A small gearmotor opens and shuts the claws of a tote gripper, and this gear sits on its shaft: 6 mm across, with a flat 2.5 mm from the centre from 8 to 20 mm in front of the motor's face. It drives a 20-tooth spur gear of module 1, with teeth cut 0.18 mm thin, whose 8 mm face starts 6 mm in front of the motor and whose axis is set 22 mm away at assembly, give or take 0.2. The motor's plate and screws fill the first 5 mm, a floor lies 18 mm below the shaft, the torque reaches 2.4 N m over a swing of some 20 degrees, nobody oils it, and 1,200 a year are wanted.

Axes 22 mm apart and a 20-tooth mate leave 24 teeth of module 1. The tips are 26 mm across and stay 5 mm off the floor.

At 2.4 N m the teeth carry 2.4/0.012 = 200 N, about 74 MPa at their root over the 8 mm face. Brass C360 takes that, turns and hobs easily, and runs dry over so short a swing.

If the axes sit 0.2 mm too close, the tips still clear the roots by 0.05 mm, and the mesh loses 2 × 0.2 × tan 20° = 0.15 mm of play. I cut these teeth 0.18 mm thin as well, so the pair has 0.36 and can't bind.

An 18 mm hub, 8 mm long, stands on the side away from the motor. Its M4 set screw is 11.5 mm from the gear's face, which is 17.5 from the motor and so on the flat. The hub's wall gives it 6 mm of thread.

The model, in CadQuery:

```python
"""Claw pinion. Its set screw bears on the flat of the gearmotor's 6 D shaft."""

import math
import cadquery as cq

CLAW_TEETH = (24, 20)
CLAW_BACKLASH = 0.18
PINION_SCREW_Z = 11.5


def gear_teeth(module, teeth, backlash):
    """Involute, 20 degrees; a tooth points to +x."""
    pitch, pressure = module * teeth / 2, math.radians(20)
    base, root, tip = pitch * math.cos(pressure), pitch - 1.25 * module, pitch + module

    def flank(r, k, side):
        roll = math.acos(base / max(r, base))
        angle = 2 * math.pi * k / teeth + side * ((math.pi * module / 2 - backlash) / (2 * pitch) + math.tan(pressure) - pressure - math.tan(roll) + roll)
        return r * math.cos(angle), r * math.sin(angle)

    wheel = cq.Workplane("XY").moveTo(*flank(root, 0, -1))
    for k in range(teeth):
        wheel = (
            wheel.lineTo(*flank(base, k, -1))
            .threePointArc(flank(pitch, k, -1), flank(tip, k, -1))
            .lineTo(*flank(tip, k, 1))
            .threePointArc(flank(pitch, k, 1), flank(base, k, 1))
            .lineTo(*flank(root, k, 1))
            .lineTo(*flank(root, k + 1, -1))
        )
    return wheel.close()


hub = cq.Workplane("XY", origin=(0, 0, 8)).circle(18 / 2).extrude(8)
bore = cq.Workplane("XY").circle(6 / 2).extrude(16)
screw_hole = cq.Workplane("YZ", origin=(0, 0, PINION_SCREW_Z)).circle(4 / 2).extrude(-10)

gear = (
    gear_teeth(1, CLAW_TEETH[0], CLAW_BACKLASH)
    .extrude(8)
    .rotate((0, 0, 0), (0, 0, 1), 180 / CLAW_TEETH[0])
    .union(hub)
    .cut(bore)
    .cut(screw_hole)
)

result = gear
```
